- Purpose: the main return spring of a skateboard's steering. It also carries part of the rider's weight.
- It stands on a dished washer with a 24.5 mm seat and a 45 degree lip. Its other end enters a 24.6 mm seat in the axle carrier's ring.
- Distance between the two seats as assembled: 12.5 mm. There must be no play when the board runs straight.
- A 9.53 mm steel pin passes through.
- In the sharpest turn the ring tilts 27 degrees about a point on the pin, 2.25 mm beyond its seat.
- Steady load: up to 240 N along the pin.
- Rain, grit and years of flexing; 20,000 a year.

The piece must be spring and bearing pad at once, so it is a thick polyurethane ring, moulded in one shot. At 13 mm tall in a 12.5 mm gap it starts with 0.5 mm of preload, which removes play.

It uses the full width of its seats: 25 mm in the washer, 24.5 mm at the ring. The slight taper lets that end enter the 24.6 mm seat and gives the mould its draft. At full tilt one rim is pressed by about 12.25 x sin 27° = 5.6 mm, nearly half the height. The steering therefore stiffens toward the end of its travel, and the life at that squeeze needs a test.

Both outer edges are rounded 1.5 mm to sit in the washer's bend and the seat's corner. The 9.7 mm bore slides on the pin.

The part in FreeCAD (millimetres):

```python
"""Barrel bushing."""

import FreeCAD as App
import Part
from FreeCAD import Vector

BUSHING_D = 25
BUSHING_BORE = 9.7
BARREL_H = 13
BUSHING_EDGE = 1.5
top_d = BUSHING_D - 0.5
height = BARREL_H

barrel = Part.makeCone(BUSHING_D / 2, top_d / 2, height)
rims = [e for e in barrel.Edges if isinstance(e.Curve, Part.Circle)]
barrel = barrel.makeFillet(BUSHING_EDGE, rims)

bore = Part.makeCylinder(BUSHING_BORE / 2, height + 2, Vector(0, 0, -1))

result = barrel.cut(bore)
Part.show(result)
```
